- A landing leg consists of two of these plates, and folds inward by 100 degrees.
- Datum: pivot, x outward, y up, leg open.
- Pivot: a bush with 4.4 mm spigots, whose 6 mm collar spaces the plates. A 0.5 mm friction washer, 8 mm across, lies outside each plate, and the whole stack should just fill a 10 mm bracket.
- Stops: fixed round spacers, 3.5 mm in diameter, at (8.3, 3.25) for open and (-8.3, 3.25) for folded.
- Foot: M3 stud at (35.5, -102). An M2 spacer joins the plates at (33.7, -90.8).
- A hard touchdown puts 65 N upward on the foot and about 260 N on the open stop, shared by both plates.
- 4,000 a year, for a frame that should be light.

The bracket leaves (10 - 6 - 1) / 2 = 1.5 mm for each plate, and 1.52 mm sheet fills it. The plate is laser-cut from 7075-T6, and its 4.5 mm bush seat is reamed.

From a head of 4 mm radius the leg sweeps out in a shallow bow to the foot. A shoulder at the top meets the open stop in a round cradle 0.7 mm deep. It spreads the load over a 2.8 mm chord: 260 / (2 x 1.52 x 2.8) = 31 MPa, where a straight edge would touch along a line. On the other side, a straight flank meets the second spacer at 100 degrees.

Two curved slots, 3.1 mm wide, take weight out along the middle, where bending stress is low. At the upper slot the foot's load gives 65 x 27.7 = 1.8 N m on about 46 mm³ in both plates, or 39 MPa. Two more 2.2 mm holes lie along the leg.

The model, in CadQuery:

```python
"""Leg plate. Open, the cradle in its shoulder bears on the outer cross spacer; folded, its flank meets the inner one."""

import math
import cadquery as cq

HARD_SHEET = 1.52
HOLE_M2 = 2.2
HOLE_M3 = 3.2
SMALL_SPACER_D = 3.5
PIVOT_DROP = 5
STOP_X, STOP_Y = 8.3, PIVOT_DROP - SMALL_SPACER_D / 2
LEG_FOLD = 100
FOOT, FOOT_R, FOOT_LEAN = (35.5, -102), 4, 8
LEG_HEAD_R, LEG_FLANK, LEG_BOW, LEG_BACK = 4, 9, 290, (9.8, -5.5)
LEG_SHOULDER, LEG_CRADLE, LEG_RELIEF = 10.9, 0.7, 1.2
LEG_SPINE_X, LEG_SLOT_WIDTH = 1, 3.1
LEG_SLOTS, LEG_HOLES = ((14.5, 44.5), (60, 90)), (8.5, 52, 97)  # along the spine; the last hole holds a spacer
BUSH_SEAT = 4.5


def polar(radius, angle):
    return cq.Vector(radius * math.cos(math.radians(angle)), radius * math.sin(math.radians(angle)))


SPINE = cq.Workplane("XY").moveTo(LEG_SPINE_X, 0).radiusArc(FOOT, LEG_BOW).val()
SPINE_LENGTH = SPINE.Length()


def by_spine(along, side=0):
    """Point at a length along the spine, set off to its left by side."""
    point, tangent = SPINE.positionAt(along / SPINE_LENGTH), SPINE.tangentAt(along / SPINE_LENGTH)
    return (point.x - side * tangent.y, point.y + side * tangent.x)


SPINE_HOLES = [by_spine(along) for along in LEG_HOLES]

reach, rise = math.hypot(STOP_X, STOP_Y), math.degrees(math.atan2(STOP_Y, STOP_X))
shoulder = rise - math.degrees(math.asin((SMALL_SPACER_D / 2 - LEG_CRADLE) / reach))
flank = 180 - rise + LEG_FOLD + math.degrees(math.asin((LEG_HEAD_R + SMALL_SPACER_D / 2) / reach))
flank_top, throat, tip = polar(LEG_HEAD_R, flank - 90), polar(LEG_HEAD_R, shoulder), polar(LEG_SHOULDER, shoulder)
flank_end = flank_top + polar(LEG_FLANK, flank)
heel, toe = (cq.Vector(*FOOT) + polar(side * FOOT_R, FOOT_LEAN) for side in (-1, 1))

plate = (
    cq.Workplane("XY")
    .moveTo(flank_top.x, flank_top.y)
    .lineTo(flank_end.x, flank_end.y)
    .tangentArcPoint(heel, relative=False)
    .threePointArc(cq.Vector(*FOOT) + polar(FOOT_R, FOOT_LEAN - 90), toe)
    .radiusArc(LEG_BACK, -LEG_BOW)
    .lineTo(tip.x, tip.y)
    .lineTo(throat.x, throat.y)
    .threePointArc((0, LEG_HEAD_R), flank_top)
    .close()
    .extrude(HARD_SHEET)
)
for corner, radius in (((throat.x, throat.y), LEG_RELIEF), (LEG_BACK, LEG_FLANK)):
    plate = (
        plate.edges("|Z")
        .edges(cq.selectors.NearestToPointSelector((*corner, HARD_SHEET / 2)))
        .fillet(radius)
    )

plate = (
    plate.faces(">Z")
    .workplane(origin=(0, 0, 0))
    .hole(BUSH_SEAT)
    .pushPoints([FOOT])
    .hole(HOLE_M3)
    .pushPoints(SPINE_HOLES)
    .hole(HOLE_M2)
    .pushPoints([(STOP_X, STOP_Y)])
    .circle(SMALL_SPACER_D / 2)
    .cutThruAll()
)

half = LEG_SLOT_WIDTH / 2
for start, end in LEG_SLOTS:
    middle = (start + end) / 2
    slot = (
        cq.Workplane("XY")
        .moveTo(*by_spine(start, half))
        .threePointArc(by_spine(middle, half), by_spine(end, half))
        .tangentArcPoint(by_spine(end, -half), relative=False)
        .threePointArc(by_spine(middle, -half), by_spine(start, -half))
        .tangentArcPoint(by_spine(start, half), relative=False)
        .close()
        .extrude(HARD_SHEET)
    )
    plate = plate.cut(slot)

result = plate
```
